A toy's battery well holds three AA cells. At each end of the circuit, one plate must collect the current and hand it to a soldered lead. One of the two plates meets a plus pole; the other carries a soldered coil spring.

Heights are from the well's floor.

- Slot: 9.3 mm wide, 0.42 mm thick at the floor, open at the top; the plate must stay in it without a fastener.
- Room above the floor: 14.8 mm.
- Cell axis: 7.4 mm up, in the middle of the slot.
- Spring: 4.6 mm outside, 0.45 mm wire, to be centred on that axis.
- Floor: 1.4 mm thick, with a slit 3.6 x 1.1 mm for the lead's connection below.
- Lead: 24 AWG, up to 1.1 A.
- Cell force: 4 to 6 N.
- Indoor use; 200,000 a year.

One flat blank can do all of this, so I stamp it from 0.4 mm DC01 steel. It is soft enough to emboss, and nickel plating lets it solder and keeps it from rusting.

The plate is 9.2 wide and 11.2 high. A barb on each side, 6 mm up, makes it 9.8 across, so it bites 0.25 into each wall of the slot and needs no fastener.

On the cell's axis a boss rises 0.6. Its 2.4 mm top meets the plus pole. Its 3.6 mm foot just enters the spring's 3.7 mm bore and centres it, so the same plate serves both ends.

A lug 3.2 wide runs 5.4 below the floor line and stands 4 clear of the floor's underside. A 1 mm hole near its end takes the stripped lead before soldering.

CAD program (FreeCAD, mm):

```python
"""Contact terminal."""

import math
import FreeCAD as App
import Part
from FreeCAD import Vector

CELL_Y = 20.8
BAY_FLOOR = 13.4
PLATE_T, PLATE_W, PLATE_Y, LUG_W, LUG_END = 0.4, 9.2, (BAY_FLOOR, 24.6), 3.2, 8
BARB, EMBOSS = 0.3, (2.4, 0.6)  # top diameter and height of the bosses that meet a plus pole or centre a spring
LUG_HOLE = (LUG_END - BAY_FLOOR + 1.6, 1)  # place and diameter


def flipped(points):
    return [(-p[0], *p[1:]) for p in points]


def outline(points):
    """A polygon whose third numbers round its corners."""
    corners = [Vector(p[0], p[1], 0) for p in points]
    turns = []
    for before, at, after, p in zip(corners[-1:] + corners, corners, corners[1:] + corners[:1], points):
        radius = p[2]
        if not radius:
            turns.append((at,))
            continue
        a, b = (before - at).normalize(), (after - at).normalize()
        angle = a.getAngle(b) / 2
        reach = radius / math.tan(angle)
        sag = radius / math.sin(angle) - radius
        turns.append((at + a * reach, at + (a + b).normalize() * sag, at + b * reach))
    edges = []
    for t, u in zip(turns, turns[1:] + turns[:1]):
        if len(t) > 1:
            edges.append(Part.Arc(*t).toShape())
        edges.append(Part.LineSegment(t[-1], u[0]).toShape())
    return Part.Wire(edges)


def plate_outline(width, lug):
    """A contact plate in the flat; y = 0 is the edge that stands on the floor of the well. A barb on each side bites into the slot."""
    height, reach, x = PLATE_Y[1] - PLATE_Y[0], LUG_END - PLATE_Y[0], width / 2
    tail = [(LUG_W / 2, reach, 0.6), (LUG_W / 2, 0, 0.3)] if lug else []
    side = [*tail, (x, 0, 0.8), (x, 4, 0), (x + BARB, 6, 0), (x, 6.2, 0), (x, height, 0.4)]
    return side + flipped(side[::-1])


def emboss_places(width):
    return [(way * (width - PLATE_W) / 2, CELL_Y - PLATE_Y[0]) for way in ((-1, 1) if width > PLATE_W else (0,))]


width = PLATE_W
lug = True

top, height = EMBOSS
plate = Part.Face(outline(plate_outline(width, lug))).extrude(Vector(0, 0, PLATE_T))
if lug:
    plate = plate.cut(Part.makeCylinder(LUG_HOLE[1] / 2, PLATE_T, Vector(0, LUG_HOLE[0], 0)))
for x, y in emboss_places(width):
    plate = plate.fuse(Part.makeCone(top / 2 + height, top / 2, height, Vector(x, y, PLATE_T)))
    plate = plate.cut(Part.makeCone(top / 2 + height, top / 2, height, Vector(x, y, 0)))

result = plate.removeSplitter()
Part.show(result)
```
